- In a transfer switch, a compression spring on a flat guide throws the contacts. This part is the pivot on which the guide rocks, 21.7° to each side.
- Datum: the guide's middle plane; distances in mm along the pivot.
- Guide: 6.35 thick, with a reamed 10.00 eye. It must not slide or turn on the pivot.
- Outer plate's bush: 8.01 bore, from −29.66 to a flange face at −24.5.
- Inner plate's bush: 8.01 bore, from 15 to 20.16. Its flange is on the far side, so it could creep outward, and this part has to keep it in.
- End play: about 0.15 at each flange.
- Spring: 28 outside, so it reaches 14 to each side of the datum. Its end lies 5.5 from the pivot's axis, so the pivot can be no thicker than 11 there.
- The spring pushes the guide with up to 1,510 N (100 N/mm x 15.1 mm).
- The pivot enters the inner plate from the spring's side.
- Life 5,000 changeovers; air to 50 °C; yearly need 3,000.

The pivot carries a bending load between two bushes, so it is thick in the middle and drops to 7.95 mm only at its ends. It is turned from C45 bar, 52.3 mm long.

The guide is pressed onto a 10.04 mm seat. A short taper up to an 11 mm collar stops it at the right place. Next to the seat the bar falls to 9.5 mm, so the eye slides on freely before it presses.

The inner bush takes 61% of the spring's force, 17.6 mm from the guide's middle: 916 N x 17.6 mm / 99 mm³ = 162 N/mm² at the seat. C45 carries that without hardening.

On the outer side the collar ends 0.15 mm from the bush's flange. On the inner side the journal passes through its bush and has a groove, 6 mm in diameter and 0.75 mm wide, for an E-clip. The clip sits 0.15 mm beyond the flange. A shoulder could not sit there, as it would not pass through the bush.

Collar and clip both stop the pivot toward the outer plate only. With no stop the other way, a bush that creeps outward would take clip and pivot along. The 9.5 mm length alone cannot be that stop, as it would meet the bush and not the plate. So it ends at 14.35 mm, and a shim washer 8 x 14 x 0.5 mm is slipped onto the journal before the pivot enters the inner plate. The washer bears on the plate around the bush's 12 mm seat, leaves 0.15 mm of play and clears the spring by 0.35 mm. With the clip's own 0.15 mm and its 0.05 mm of slack in the groove, the bush can creep by 0.35 mm at most.

The part in build123d (millimetres):

```python
"""Spring anchor: the pivot of the spring guide, pressed in up to the collar's taper. z runs from the guide's middle plane toward the inner plate; the clip's groove lies beyond that plate's bush."""

from build123d import *

def sizes(**named):
    """The sizes of one feature, by name."""
    return type("Sizes", (), named)


PLATE = 2.66
PRESS = 0.02
RUN = 0.05
EDGE_BREAK, LEAD = 0.2, 0.5
JOURNAL = 8
CLOSE_IN = 0.05  # a bush's bore loses 0.04 of this as it is pressed in
SMALL_BUSH = sizes(bore=JOURNAL + CLOSE_IN, seat=12, flange=16, height=2.5)
MECH_OUT = 27
MECH_IN = 15
ANCHOR_D = 10
ANCHOR_COLLAR = 11
ANCHOR_END = 2.5
E_CLIP = sizes(outside=12, groove=6, thick=0.7)  # DIN 6799
ANCHOR_SHIM = sizes(outside=14, bore=JOURNAL, thick=0.5)  # between the 9.5 mm length and the inner plate, around the bush's seat
GUIDE = 6.35
END_PLAY = 0.15
THRUST = SMALL_BUSH.height + END_PLAY  # from a plate to the shoulder that runs against its bush
E_CLIP_Z = MECH_IN + PLATE + THRUST


def patch(x0, x1, y0, y1, radius=0, mode=Mode.ADD):
    """A rectangle between its edges."""
    with Locations(((x0 + x1) / 2, (y0 + y1) / 2)):
        if radius:
            RectangleRounded(abs(x1 - x0), abs(y1 - y0), radius, mode=mode)
        else:
            Rectangle(abs(x1 - x0), abs(y1 - y0), mode=mode)


def outline(points, mode=Mode.ADD):
    """A polygon, whichever way its corners run."""
    area = sum(a[0] * b[1] - b[0] * a[1] for a, b in zip(points, points[1:] + points[:1]))
    Polygon(*(points if area > 0 else points[::-1]), align=None, mode=mode)


def turned(start, *steps, lead=0, edges=0):
    """Round steps (diameter, end) along z, with a lead-in at both ends. With edges, shoulders are chamfered and low steps tapered."""
    points, z = [], start
    for d, end in steps:
        r, rise = d / 2, d / 2 - points[-1][0] if points else 0
        shoulder = abs(rise) > 3 * edges
        if edges and rise > 0:
            points += [(r - edges, z), (r, z + edges), (r, end)] if shoulder else [(r, z + 2 * rise), (r, end)]
        elif edges and rise < 0:
            points[-1:] = [(r - rise, z - edges), (r - rise - edges, z), (r, z), (r, end)] if shoulder else [(r - rise, z + 2 * rise), (r, z), (r, end)]
        else:
            points += [(r, z), (r, end)]
        z = end
    if lead:
        first, last = points[0][0], points[-1][0]
        points = [(first - lead, start), (first, start + lead), *points[1:-1], (last, z - lead), (last - lead, z)]
    with BuildSketch(Plane.XZ) as half:
        outline([(0, start), *points, (0, z)])
    revolve(half.sketch, Axis.Z)


journal = JOURNAL - RUN
with BuildPart() as part:
    turned(EDGE_BREAK - MECH_OUT - PLATE, (journal, THRUST - MECH_OUT), (ANCHOR_COLLAR, -GUIDE / 2), (ANCHOR_D + 2 * PRESS, GUIDE / 2 + 2 * LEAD),
           (ANCHOR_D - LEAD, MECH_IN - ANCHOR_SHIM.thick - END_PLAY), (journal, E_CLIP_Z + ANCHOR_END), lead=LEAD, edges=EDGE_BREAK)
    with BuildSketch(Plane.XZ):
        patch(E_CLIP.groove / 2, JOURNAL, E_CLIP_Z, E_CLIP_Z + E_CLIP.thick + RUN)
    revolve(axis=Axis.Z, mode=Mode.SUBTRACT)

result = part.part
```
